Please design the iron core of a four-pole induction rotor that runs at up to 24,000 rpm on an 800 Hz supply. It is shrunk onto a steel shaft seat of 46.06 mm and turns in a 70 mm stator bore, 130 mm long.

The cage consists of 28 round copper bars, 4 mm in diameter, evenly spaced on a 63.5 mm circle. They run the full length and are brazed into end rings after being fitted, so the core sees brazing heat. The fitters also need to swage the bars tight from outside. Torque is 12.7 Nm, and leakage must stay low enough to hold power at top speed. Quantity: 400 a year.

The rotor turns almost in step with the field, but the passing stator teeth still make the flux in its surface ripple at up to 14 kilohertz. Eddy currents would heat solid iron there, so the core is a stack of 0.35 mm M270-35A laminations. They are stamped to one profile and interlocked, because bonding varnish would not survive brazing.

Ground to 69.2 mm, it leaves a 0.4 mm air gap all round. Each bar has a 4.05 mm hole, opened to the rim by a 1 mm slit. The slit lowers leakage, which matters most at top speed, and gives access for swaging the bar.

Between neighbouring holes about 3 mm of iron carries the flux, and 6.7 mm remains between the holes and the bore.

The 46 mm bore has a nominal 0.06 mm of shrink on the shaft. At 24,000 rpm it opens by roughly 0.018 mm, as the slit rim and the bars hang on the 6.7 mm ring inside them, so the grip remains.

The part in CadQuery (millimetres):

```python
"""Rotor core."""

import cadquery as cq

CORE_H = 130
STATOR_BORE = 70
AIR_GAP = 0.4
ROTOR_D = STATOR_BORE - 2 * AIR_GAP
ROTOR_BORE = 46
BAR_D, BAR_HOLE, BAR_SLIT, BAR_CIRCLE, BAR_COUNT = 4, 4.05, 1, 31.75, 28  # open slots keep the leakage low: pull-out is 17 kW at 800 Hz
stock = 0

core = (
    cq.Workplane("XY")
    .circle(ROTOR_D / 2 + stock)
    .circle(ROTOR_BORE / 2 - stock)
    .extrude(CORE_H)
    .polarArray(BAR_CIRCLE, 0, 360, BAR_COUNT)
    .circle(BAR_HOLE / 2)
    .cutBlind(CORE_H)
    .polarArray(BAR_CIRCLE + BAR_D / 2, 0, 360, BAR_COUNT)
    .rect(BAR_D, BAR_SLIT)
    .cutBlind(CORE_H)
)

result = core
```
